- A self-acting non-return valve inside an air ejector: it lets air in through a port while the vacuum is shallow, and closes the port when the chamber behind it falls below the stage's own pressure.
- Datum: the ejector's axis and the flange face that the flap's fixed end lies against.
- The port is 8 mm across, in the wall of an 18 mm bore, centred 13 mm from the flange face.
- Fixing place on the inner tube: a round seat 10.2 mm across and 1.6 mm long, between the flange and a 14.6 mm rim. On the port's side it has a flat 6 mm wide, 5.2 mm from the axis.
- The tube beside the port is up to 12.6 mm across; the flap must open in the gap.
- Greatest pressure difference is 60 kPa. It must open at very little.
- Oil traces and fine dust. 4,800 a year.

Opening at almost no pressure calls for a thin leaf on a soft hinge, in one piece of moulded nitrile, which stands oil.

The leaf is curved to the 9 mm radius of the bore, so it lies on the wall without being bent first. It is 0.8 mm thick, 12.4 mm wide and reaches 19 mm from the flange. That covers the port with about 2 mm to spare at each side and at the tip. Shut, it carries 0.06 × 50 = 3 N, or 0.15 MPa of shear round the port's edge.

A neck only 6 mm wide makes the hinge, so the leaf lifts about 2 mm at its tip.

The root is an open clip, 1.6 mm thick, with a 10.1 mm bore on the 10.2 mm seat. Its mouth is 8.8 mm wide, so it snaps on from the side and stays. The root's flat underside rests on the tube's flat, which keeps the leaf over the port.

The part in FreeCAD (millimetres):

```python
"""Flap. About the ejector's axis: a root that clips round the tube, a neck that bends, and a leaf that lies on the bore over the port."""

import FreeCAD as App
import Part
from FreeCAD import Vector

EJECTOR_D = 18
FLAP_L = 19
FLAP_W = 12.4
FLAP_T = 0.8
FLAP_ROOT = 1.6
FLAP_NECK = 6
FLAP_NECK_L = 4
FLAP_FOOT = 5.2
FLAP_ROOT_W = 9.4
CLIP_BORE = 10.1
CLIP_D = 14.4
CLIP_GAP = 8.8

r = EJECTOR_D / 2

# A cup: the wall gives the leaf and the neck, the floor gives the root
cup = Part.makeCylinder(r, FLAP_L).cut(
    Part.makeCylinder(r - FLAP_T, FLAP_L, Vector(0, 0, FLAP_ROOT))
)

neck = Part.makeBox(FLAP_NECK, r, FLAP_L, Vector(-FLAP_NECK / 2, FLAP_FOOT, 0))
root = Part.makeBox(FLAP_ROOT_W, r, FLAP_ROOT, Vector(-FLAP_ROOT_W / 2, FLAP_FOOT, 0))
leaf = Part.makeBox(FLAP_W, r, FLAP_L - FLAP_NECK_L, Vector(-FLAP_W / 2, FLAP_FOOT, FLAP_NECK_L))
corners = [e for e in leaf.Edges if e.BoundBox.YLength > r / 2]
leaf = leaf.makeFillet(2.5, corners)
plan = neck.multiFuse([root, leaf]).removeSplitter()
flap = cup.common(plan)

# The clip, with the seams of its cylinders turned into the gap
clip = Part.makeCylinder(CLIP_D / 2, FLAP_ROOT).cut(Part.makeCylinder(CLIP_BORE / 2, FLAP_ROOT))
clip.rotate(Vector(0, 0, 0), Vector(0, 0, 1), -90)
clip = clip.cut(Part.makeBox(FLAP_NECK, FLAP_FOOT, FLAP_ROOT, Vector(-FLAP_NECK / 2, 0, 0)))
clip = clip.cut(Part.makeBox(CLIP_GAP, r, FLAP_ROOT, Vector(-CLIP_GAP / 2, -r, 0)))
clip = clip.cut(Part.makeBox(CLIP_D, r, FLAP_ROOT, Vector(-CLIP_D / 2, -CLIP_GAP / 2 - r, 0)))

result = flap.fuse(clip).removeSplitter()
Part.show(result)
```
